- A hood weighing about 50 kg stands on the rim of a sheet-metal tub. One of these on each side wall gives it a seat, level with the rim.
- The tub is 529 wide inside and its walls are 1.5 thick. Depths are from the tub's front face.
- The hood has matching seats. It is held by M5 screws from above at 450 and 590 deep, and located by a 5 mm pin at 110 deep. All lie 11.5 from the wall.
- The underside cannot be reached when the hood is fitted.
- A module with a 478 wide deck is lowered through the rim, midway between the walls, and must pass.
- The tub's rear wall begins 648.5 deep.
- Occasional splashes of water, dilute ammonia or isopropanol.
- Two per machine, 50 a year.

A 1.5 mm wall is too thin an edge to stand a hood on or to put threads in. I weld a length of 316L angle, 20 x 20 x 3, inside each wall with its upper face level with the rim.

The 20 mm leg is set by the module: 529 − 2 × 20 = 489 leaves its 478 deck 5.5 mm on each side. Each ledge carries about 245 N. Even if all of it bore on the free edge, the leg would see 245 × 17 / (600 × 3² / 6) = 5 MPa.

The screws go into M5 blind rivet nuts in 7 mm holes, since no one can hold a nut below. At 11.5 from the wall, each hole has 5 mm of flat leg on both sides. The ledge is 600 long and has four holes, 120 and 260 either side of its middle. Turned end for end, the same piece fits the other wall. The 5 mm pin needs no hole: it is welded upright on the upper face, 220 in front of the middle, once the ledge is in the tub.

CAD program (build123d, mm):

```python
"""Tub ledge, as it lies on the left wall: origin on the wall's inner face, level with the rim, at the ledge's middle, 330 behind the tub's front face."""

from build123d import *

UP = (0, 0, 1)
DOWN = (0, 0, -1)
RIGHT = (1, 0, 0)
RIVET_HOLE = {4: 6, 5: 7, 6: 9}
PLATE = 3
RIM_LEDGE = 20
LEDGE_Y = 30
LEDGE_L = 600
RIM_BOLT_IN = 11.5
RIM_BOLT_Y = (450, 590)


def at(point, way=UP):
    """A place whose z points along way; on a wall its y points up."""
    return Location(Plane(point, x_dir=RIGHT if way in (UP, DOWN) else Vector(UP).cross(Vector(way)), z_dir=way))


def both(size):
    return -size / 2, size / 2


RIM_HOLES = [(RIM_BOLT_IN, along) for y in RIM_BOLT_Y for along in both(2 * (y - LEDGE_Y) - LEDGE_L)]  # for either hand


def boss(diameter, spots, way, length, mode=Mode.ADD):
    with Locations(*[at(spot, way) for spot in spots]):
        Cylinder(diameter / 2, length, align=(Align.CENTER, Align.CENTER, Align.MIN), mode=mode)


def drill(diameter, spots, way, depth):
    boss(diameter, spots, way, depth, Mode.SUBTRACT)


def pierce(diameter, spots, reach=500):
    """Holes right through, along z."""
    drill(diameter, [(x, y, -reach) for x, y in spots], UP, 2 * reach)


def outline_of(points, plane=Plane.XY):
    """A polygon; a third number rounds that corner."""
    with BuildSketch(plane, mode=Mode.PRIVATE) as outline:
        Polygon(*[p[:2] for p in points], align=None)
        for x, y, radius in (p for p in points if len(p) == 3):
            fillet(outline.vertices().sort_by_distance((x, y, 0))[0], radius)
    return outline.sketch


def angle_bar(leg, length=LEDGE_L):
    extrude(outline_of([(0, 0), (leg, 0), (leg, -PLATE), (PLATE, -PLATE), (PLATE, -leg), (0, -leg)], Plane.XZ), length / 2, both=True)


with BuildPart() as ledge:
    angle_bar(RIM_LEDGE)
    pierce(RIVET_HOLE[5], RIM_HOLES)

result = ledge.part
```
